A steered frame hangs under a slewing ring, and this shelf joins the two on one side. It also offers a place for an optional angle encoder. Measure from the steering axis and the floor. Two ribs stand 106 mm apart with their tops at 89, and a cross wall between them has its outer face at 112. The ring's underside is at 90. Its bore is 492 mm, its outside 556, and two M8 bolts pass through it at radius 260, 10 degrees either side of the shelf's middle, with their nuts under the shelf. The ring must be centred by its bore. A shelf opposite and two end pads, milled on the same fixture, seat and centre it on the other three sides. The encoder needs a 42 mm hole at 196 and three M3 threads on a 50 mm circle, one of them pointing to the axis. About 2.45 kN goes from the ring into the ribs here. The unit works indoors; 300 shelves a year.

Seat, centring edge and encoder place all fit on one flat S355 plate, laser-cut and welded between the ribs and to the wall. It is 6 mm thick, from 85.5 to 91.5.

Welding would pull a finished seat out of true, so the ring's seat is faced afterwards. That takes 1.5 mm off everything outside radius 245.95 and leaves 4.5 mm under the ring. The step that remains enters the 492 mm bore with 0.1 mm of play on the diameter, so no separate centring part is needed.

The outer edge follows a 275 mm radius, 3 mm inside the ring's rim. The bolts sit only 8 mm from the ribs. Their nuts leave 1.4 mm there, too little for a 4 mm fillet, so the welds under the plate stop at 244. From bolt to weld the plate's bending lever is still a short 14 mm. The bolts' holes are 9 mm, as the step does the locating. The encoder's hole and three threads are always made, so the option can be fitted later without touching the frame.

The part in CadQuery (millimetres):

```python
"""Encoder shelf. The steering axis is x = y = 0; z = 0 is the plate's underside, 85.5 above the floor."""

import math
import cadquery as cq

CLEAR = {3: 3.4, 4: 4.5, 5: 5.5, 6: 6.6, 8: 9}
RING_R = 278
RACE_R = 245
RACE_GAP = 1
BOLT_R = 260
BOLT_SPREAD = 10
CROSS_T = 5
SEAT_T = 6
FRAME_R = 275
SPIGOT_H, SPIGOT_PLAY = 1.5, 0.1  # what stays of pads and shelves inside the ring's seat centres its bore
CROSS_X = 58
RIB_X = CROSS_X - CROSS_T
HOOD_Y = 112
ENCODER_Y, ENCODER_HOLE_D, ENCODER_PCD = 196, 42, 50  # for the optional angle encoder


def polar(r, angle):
    return r * math.cos(math.radians(angle)), r * math.sin(math.radians(angle))


def circle_of(r, angles):
    return [polar(r, a) for a in angles]


def spread(count, first=0):
    return [first + 360 * k / count for k in range(count)]


OUTER_BORE_R = RACE_R + RACE_GAP
ENCODER_SCREWS = [(x, ENCODER_Y + y) for x, y in circle_of(ENCODER_PCD / 2, spread(3, 30))]
SPIGOT_R = OUTER_BORE_R - SPIGOT_PLAY / 2

top = cq.Plane(origin=(0, 0, SEAT_T))
strip = (
    cq.Workplane(top)
    .center(0, (HOOD_Y + RING_R) / 2)
    .rect(2 * RIB_X, RING_R - HOOD_Y)
    .extrude(-SEAT_T)
)
ring_seat = cq.Workplane(top).circle(RING_R).circle(SPIGOT_R).extrude(-SPIGOT_H)

shelf = (
    cq.Workplane(top)
    .circle(FRAME_R)
    .extrude(-SEAT_T)
    .intersect(strip)
    .cut(ring_seat)
    .pushPoints(circle_of(BOLT_R, (90 - BOLT_SPREAD, 90 + BOLT_SPREAD)))
    .hole(CLEAR[8])
    .pushPoints([(0, ENCODER_Y)])
    .hole(ENCODER_HOLE_D)
    .pushPoints(ENCODER_SCREWS)
    .hole(3)
)

result = shelf
```
